A sensor head on top of a truck's pole, some 2 m up, needs two side walls. Take x forward from the pole's front face and z up from the underside of the head's base. Base and lid are plates 6 thick, both from x -120 to 30 and 164 wide between the walls; the lid's top is at z 90 and carries a lidar and its guard. Below the base, behind the pole, a camera seat 34 long and 6 thick spans between the walls. Its upper face is centred at x -86, z -54 and dips 30 degrees to the rear. The pole is 100 wide, stands midway between the walls and fills x -60 to 0 below the base. The sensors weigh under 1 kg, and the head gets indoor knocks. 800 walls a year.

The wall ties three plates at different heights and angles, and a flat outline can do that without a bend. It is laser-cut from 4 mm S235, ample for sensors under 1 kg, and welded to the outer edges of base and lid.

Its upper part runs from x -120 to 30, like the two plates, with the top rear corner cut off. The lower edge lies 4 below the base, which leaves a ledge for a fillet weld underneath.

A tongue hangs down to about z -76 at the rear and backs most of the camera seat's edge. Its lower rear side slopes, so it stays out of the view of a camera that looks back and down. Its tip is rounded at 6. The upper part has a window of 34 x 24.

The outline has no handed feature, so one piece serves left and right.

The model, in build123d:

```python
"""Head cheek, drawn flat: x is the brief's x, y is the brief's z, and the thickness runs along z."""

from build123d import *

HEAD_X = (-120, 30)
HEAD_H = 90
HEAD_CHEEK_T = 4


def outline(points):
    """A sketch through corners (x, y) or (x, y, radius)."""
    turn = sum(a[0] * b[1] - b[0] * a[1] for a, b in zip(points, points[1:] + points[:1]))
    with BuildSketch(mode=Mode.PRIVATE) as sketch:
        Polygon(*[p[:2] for p in (points if turn > 0 else points[::-1])], align=None)
        for p in points:
            if len(p) > 2:
                fillet(sketch.vertices().sort_by_distance((p[0], p[1], 0))[0], p[2])
    return sketch.sketch


def rectangle(x0, x1, y0, y1, radius=None):
    return outline([p + ((radius,) if radius else ()) for p in ((x0, y0), (x1, y0), (x1, y1), (x0, y1))])


def cut(sketch):
    extrude(sketch, 300, both=True, mode=Mode.SUBTRACT)


rear, front = HEAD_X
with BuildPart() as p:
    extrude(outline([(front, -4), (front, HEAD_H), (rear + 20, HEAD_H), (rear, HEAD_H - 10), (rear, -4), (rear + 10, -4), (rear + 10, -48),
                     (-75, -78, 6), (-34, -42), (-34, -4)]), HEAD_CHEEK_T)
    cut(rectangle(-102, -68, 50, 74, 4))

result = p.part
```
